Body of a robot arm's large joint; its side port joins it to a neighbouring link. 6,000 a year. Datum: where joint axis z and port axis x cross; output at −z.

- Gear and bearing plate: diameter 110, seat at z −26.7, twelve M4 on a 102 circle.
- Stator: 85 x 13, from z −20.2, windings 5.5 beyond each end, leads at 255°; it must lose its heat.
- Rear bearing: 42 x 7, from z −0.7.
- Output seal rings: neck 113 x 2, shoulder at z −59.7.
- Port: face at x 63.15, pilot bore 113 x 7.5; M4 on a 100 circle every 30° from −z, except 0° (3 mm pin) and 180° (M3 grease screw, radial).
- Four M3 board posts: radius 50, z 5.8, from 45°.
- Brake pin: 5 mm stem at radius 47, 180°, in a 6.3 mm spring that seats at z −1.8.
- Brake star: radius 44, from z 11.3; it turns with the motor.
- Cap rim: through z 39, rising 20° toward the port.
- Wires pass from port to cap.
- Torque: 265 Nm.

Gear, stator and rear bearing must share one axis, and the motor's heat needs a metal path outward. At 6,000 a year I die-cast the body in A380 and machine only the seats.

The bores step down from 110 through 85 to 42 mm, all seen from the output end, so one setting cuts them in line. The casting leaves at least 0.3 mm of stock on their walls and has 1.5° of draft on its ribs.

Solid metal behind the port would cast porous. It is hollowed up to 35.5 mm deep, leaving bosses 8 mm wide round the ten threads, tied by 2.5 mm ribs. The wall is 3.2 mm round the gear and 3.8 mm just behind the port's face. A 10 mm blend joins the two cylinders where the link's load turns the corner.

A 22 mm channel takes the wires from the port up to the board room, and a low cast wall keeps them off the brake. A slot beside the stator's seat lets the motor's leads ride up as the stator slides in.

The part in CadQuery (millimetres):

```python
"""Large housing."""

import math
import cadquery as cq

PITCH = {2.5: 0.45, 3: 0.5, 4: 0.7, 5: 0.8, 6: 1, 8: 1.25, 10: 1.5, 12: 1.5}
CLEARANCE = {2.5: 2.7, 3: 3.4, 4: 4.5, 5: 5.5, 6: 6.6, 8: 8.5, 10: 10.5}
DRAFT, STOCK = 1.5, 0.5  # of the castings
LEAD = 0.3  # lead-in chamfers
BOND = 0.05
RETAINED = 0.03
GEAR_FIT = 0.01  # on the diameter: bearing plate and gear share one bore of the housing, which is warmed to take them, so that the cam runs true within 0.02
SLIDE_RING_W, FLAT_RING_W, NECK_L, COLLAR = 2, 3.5, 2, 0.5
SEAM_ANGLES = [side * a for side in (1, -1) for a in range(30, 180, 30)]  # five screws on each side of the guide pin
GUIDE_PIN_D = 3
GUIDE_PIN_IN = 3.5
GREASE_Z = 2.3
GREASE_THREAD = 6
GREASE_SEAT_D, GREASE_SEAT_SUNK = 6.5, 0.2  # flat seat of the grease screw's sealing washer
FRICTION_T = 1
POST_STUD = 6
POST_RIB = 6
POST_SEAT_D = 8
STAR_GAP = 0.6
STAR_GUARD_T, STAR_GUARD_H = 2, 5
PIN_HEAD_T = 2.5
PIN_WELL_D = 7
PIN_BOSS_W = 11
PIN_SPARE = 1
PIN_VENT_W, PIN_VENT_H = 1.25, 1  # the pin's guide goes right through, and breathes into the motor's room by a step in the gear's seat
PIN_SPRING_L = 10


class Large:
    """One joint size with the levels of its parts. Origin where joint axis and port axis cross; output at -z, cap at +z, port at +x."""

    d, out, port, blend, wall, shelf_t, neck_d = 116, 65.2, 70.65, 10, 3.5, 6, 113
    rim_z, rim_slant, cap_z = 39, 20, 67
    post_angles, post_r, pad_h = (45, 135, 225, 315), 50, 3
    screw, seam_r, seam_thread, flange_t = 4, 50, 9, 8
    channel_w, pocket_depth, rib_t = 22, 36, 2.5
    gear_d, gear_l, ring_l = 110, 34, 24
    gear_screws, gear_screw_r, gear_screw_l = 12, 51, 35
    stator_d, stator_bore, stack_l, winding_h, stator_rim = 85, 63, 13, 5.5, 2.2
    lead_angle, lead_slot, lead_room = 255, 10, 4.5
    bearing_d, bearing_w, lip_t, bearing_plate_t = 42, 7, 2, 4
    star_r, brake_angle, pin_r, stem_d, clip_t = 44, 180, 47, 5, 1.5

    barrel_r = d / 2 + 0.25
    recess = flange_t - COLLAR
    port_face = port - recess
    face_z = -out - recess
    shoulder_z = -out + SLIDE_RING_W + FLAT_RING_W
    neck_z = shoulder_z - NECK_L
    gear_z = face_z + flange_t
    brim_z = gear_z + gear_l
    seat_z = brim_z + bearing_plate_t
    stack_z = seat_z + 1 + winding_h
    stack_top = stack_z + stack_l
    web_z = stack_top + winding_h + 1
    deck_z = web_z + wall
    hub_top = web_z + bearing_w + lip_t
    clip_z = hub_top + 0.5
    star_z = clip_z + clip_t + FRICTION_T
    pad_z = deck_z + pad_h
    pin_z = star_z - STAR_GAP - PIN_HEAD_T
    boss_z = pin_z - PIN_SPARE


TAPER = math.tan(math.radians(DRAFT))


def polar(r, angle):
    return r * math.cos(math.radians(angle)), r * math.sin(math.radians(angle))


def bolt_circle(r, count):
    """Evenly spaced places that straddle the x axis."""
    return [polar(r, (k + 0.5) * 360 / count) for k in range(count)]


def seam_places(j):
    return [polar(j.seam_r, a) for a in SEAM_ANGLES]


def round_piece(points):
    """A round piece from its (radius, z) outline."""
    return cq.Workplane("XZ").polyline(points).close().revolve(360, (0, 0, 0), (0, 1, 0))


def drafted_bar(angle, start, end, width, z, rise, draft=DRAFT):
    """A radial bar between two radii that widens from level z on."""
    grow = 2 * abs(rise) * math.tan(math.radians(draft))
    return (
        cq.Workplane("XY", origin=((start + end) / 2, 0, z))
        .rect(end - start, width)
        .workplane(offset=rise)
        .rect(end - start + grow, width + grow)
        .loft(ruled=True)
        .rotate((0, 0, 0), (0, 0, 1), angle)
    )


def drafted_slot(angle, start, end, width, z, rise, draft=DRAFT):
    """The same with round ends, whose centres are at start and end."""
    grow = 2 * abs(rise) * math.tan(math.radians(draft))
    return (
        cq.Workplane("XY", origin=((start + end) / 2, 0, z))
        .slot2D(end - start + width, width)
        .workplane(offset=rise)
        .slot2D(end - start + width + grow, width + grow)
        .loft(ruled=True)
        .rotate((0, 0, 0), (0, 0, 1), angle)
    )


def drill_depth(d, thread):
    return thread + 2 * PITCH[d]


def tapped_holes(piece, plane, places, d, thread):
    """Threads at the places on the plane, with the tap drill's run-out below.
    Eight of the gear's twelve open through the 6 mm shelf into the board room; thread locker on their screws seals them."""
    threads = cq.Workplane(plane).pushPoints(places).circle(d / 2).extrude(-thread)
    drills = cq.Workplane(plane).pushPoints(places).circle((d - PITCH[d]) / 2).extrude(-drill_depth(d, thread))
    return piece.cut(threads).cut(drills)


def port_place(j):
    return cq.Plane(origin=(j.port_face, 0, 0), xDir=(0, 0, -1), normal=(1, 0, 0))


def cut_port(j, piece):
    """What takes an output flange: ten threads, and the holes of guide pin and grease screw."""
    place = port_place(j)
    piece = tapped_holes(piece, place, seam_places(j), j.screw, j.seam_thread)
    guide = cq.Workplane(place).center(j.seam_r, 0).circle(GUIDE_PIN_D / 2 - 0.01).extrude(-GUIDE_PIN_IN)
    grease_seat = (j.port_face + GREASE_Z, 0, j.d / 2 - GREASE_SEAT_SUNK)
    grease = cq.Workplane("XY", origin=grease_seat).circle(CLEARANCE[3] / 2).extrude(GREASE_THREAD / 2, both=True)
    spot_face = cq.Workplane("XY", origin=grease_seat).circle(GREASE_SEAT_D / 2).extrude(j.blend / 4)
    return piece.cut(guide).cut(grease).cut(spot_face)


def housing_skin(j):
    slant = math.tan(math.radians(j.rim_slant))  # the rim rises toward the port
    bounds = (
        cq.Workplane("XZ")
        .polyline([(-j.d, j.shoulder_z), (j.port, j.shoulder_z), (j.port, j.rim_z + j.port * slant), (-j.d, j.rim_z - j.d * slant)])
        .close()
        .extrude(j.d, both=True)
    )
    neck = (
        cq.Workplane("XY", origin=(0, 0, j.shoulder_z))
        .circle(j.neck_d / 2)
        .extrude(-NECK_L)
        .faces("<Z")
        .edges()
        .chamfer(LEAD)
    )
    return (
        cq.Workplane("XY")
        .cylinder(2 * j.d, j.barrel_r)
        .rotate((0, 0, 0), (0, 0, 1), 180)
        .union(cq.Workplane("YZ").circle(j.d / 2).extrude(j.d))
        .edges("not (%CIRCLE or %LINE)")
        .fillet(j.blend)
        .intersect(bounds)
        .union(neck)
    )


def housing_bores(j):
    """Radius and far end of each bore from the output end: gear, brake pin's vent, stator, end winding, bearing, lip."""
    return [((j.gear_d + GEAR_FIT) / 2, j.seat_z), (j.pin_r - j.stem_d / 2 + PIN_VENT_W, j.seat_z + PIN_VENT_H),
            ((j.stator_d + BOND) / 2, j.stack_top), (j.stator_d / 2 - j.stator_rim + 0.8, j.web_z),
            ((j.bearing_d + RETAINED) / 2, j.web_z + j.bearing_w), (j.bearing_d / 2 - 1.5, j.hub_top)]


def housing_bore_profile(j):
    points, z = [], j.neck_z
    for r, end in housing_bores(j):
        points += [(r + LEAD, z), (r, z + LEAD), (r, end)]
        z = end
    return points


def sector(flat, r0, r1, arc, grow=0):
    """Outline between two radii, arc degrees to each side of the x axis, grown on all sides."""
    r0, r1 = r0 - grow, r1 + grow
    a0, a1 = (arc + math.degrees(math.asin(grow / r)) for r in (r0, r1))
    return (
        flat.moveTo(*polar(r0, -a0))
        .threePointArc((r0, 0), polar(r0, a0))
        .lineTo(*polar(r1, a1))
        .threePointArc((r1, 0), polar(r1, -a1))
        .close()
    )


def board_room(j):
    """The hollow under the cap, round the motor's cup, less the ribs that carry posts and brake pin."""
    floor, top = j.seat_z + j.shelf_t, j.cap_z + 5
    wall_r, cup_r, hub_r = j.barrel_r - j.wall - 0.3, j.stator_d / 2 + j.wall - 0.5, j.bearing_d / 2 + j.wall
    room = round_piece([(0, top), (wall_r + (top - floor) * 0.0175, top), (wall_r, floor), (cup_r + (j.deck_z - floor) * TAPER, floor),
                        (cup_r, j.deck_z), (hub_r + 0.3, j.deck_z), (hub_r, j.hub_top), (0, j.hub_top)])
    room = room.edges(cq.selectors.RadiusNthSelector(1)).fillet(1)  # foot of the hub
    room = room.faces("<Z").edges("%CIRCLE").fillet(1.5)
    post_ribs = [(a, j.pad_z + STOCK, min(j.post_r - 3.5, cup_r - 1), POST_RIB) for a in j.post_angles]
    for angle, level, start, width in [*post_ribs, (j.brake_angle, j.boss_z, j.pin_r - PIN_BOSS_W / 2, PIN_BOSS_W)]:
        room = room.cut(drafted_bar(angle, start, j.barrel_r, width, level, floor - level - 1))
    guard, arc = j.star_z + STAR_GUARD_H, math.degrees((j.channel_w / 2 + 3) / j.star_r)
    guard_r, drop = j.star_r + 1, guard - floor + 1
    guard_top = sector(cq.Workplane("XY", origin=(0, 0, guard)), guard_r, guard_r + STAR_GUARD_T, arc)
    guard_foot = sector(guard_top.workplane(offset=-drop), guard_r, guard_r + STAR_GUARD_T, arc, drop * TAPER)
    room = room.cut(guard_foot.loft(ruled=True))  # keeps the port's wires off the brake star
    # the motor's leads ride up this slot as the stator slides in
    lead_r = j.stator_d / 2 + j.lead_room
    return room.union(drafted_bar(j.lead_angle, lead_r - (j.stator_d - j.stator_bore) / 2, lead_r, j.lead_slot,
                                  j.seat_z - 2 * STOCK, j.deck_z - j.seat_z + 3 * STOCK, 2))


def port_room(j):
    """The port's ribbed hollow, its wire channel and the flange's pilot recess, from the port's face inward."""
    r, deep, ring_r = j.d / 2 - j.wall - 0.3, j.pocket_depth, j.seam_r - 2 * j.screw - 1
    spread = deep * TAPER
    room = cq.Workplane(obj=cq.Solid.makeCone(r - spread, r, deep, cq.Vector(0, 0, STOCK - deep)))
    room = room.cut(cq.Workplane("YZ", origin=(0, 0, -j.port_face)).circle(j.barrel_r).extrude(j.d, both=True))
    room = room.cut(round_piece([(ring_r, STOCK), (ring_r + j.rib_t, STOCK), (ring_r + j.rib_t + spread, -deep), (ring_r - spread, -deep)]))
    for angle in (0, *SEAM_ANGLES):  # screw bosses
        room = room.cut(drafted_slot(angle, j.seam_r, j.seam_r + 6, 2 * j.screw, STOCK, -deep))
    for angle in (0, *SEAM_ANGLES):  # radial ribs
        start = j.channel_w / 2 if abs(angle) < 150 else ring_r + 0.5
        room = room.cut(drafted_bar(angle, start, j.seam_r, j.rib_t, STOCK, -deep))
    # the channel's wall
    room = room.cut(drafted_slot(0, -r, 0, j.channel_w + 2 * j.rib_t, STOCK, -deep))
    room = room.union(drafted_slot(0, j.channel_w / 2 - r, 0, j.channel_w, STOCK, j.barrel_r - j.wall - 2.5 - j.port_face, -3))
    neck_r = j.neck_d / 2
    room = room.union(round_piece([(0, 0), (neck_r, 0), (neck_r, j.recess - LEAD), (neck_r + LEAD, j.recess), (0, j.recess)]))
    return room.rotate((0, 0, 0), (0, 1, 0), 90).translate((j.port_face, 0, 0))


def gear_thread(j):
    return j.gear_screw_l - j.ring_l - j.bearing_plate_t + 1.5


j = Large

piece = housing_skin(j).cut(board_room(j)).cut(port_room(j))
piece = piece.cut(round_piece([(0, j.neck_z), *housing_bore_profile(j), (0, j.hub_top + 1)]))
piece = cut_port(j, piece)

gear_seat = cq.Plane(origin=(0, 0, j.seat_z), xDir=(1, 0, 0), normal=(0, 0, -1))
piece = tapped_holes(piece, gear_seat, bolt_circle(j.gear_screw_r, j.gear_screws), j.screw, gear_thread(j))

pads = cq.Plane(origin=(0, 0, j.pad_z), xDir=(1, 0, 0), normal=(0, 0, 1))
posts = [polar(j.post_r, a) for a in j.post_angles]
piece = piece.cut(cq.Workplane(pads).pushPoints(posts).circle(POST_SEAT_D / 2).extrude(2 * STOCK))
piece = tapped_holes(piece, pads, posts, 3, POST_STUD + 1)

# the spring's well, in which the stem is free to bend, and the reamed guide below it
pin_place = (*polar(j.pin_r, j.brake_angle), j.pin_z)
piece = piece.cut(cq.Workplane("XY", origin=pin_place).circle(PIN_WELL_D / 2).extrude(-PIN_SPRING_L))
piece = piece.cut(cq.Workplane("XY", origin=pin_place).circle(j.stem_d / 2).extrude(j.seat_z - j.pin_z))

result = piece
```
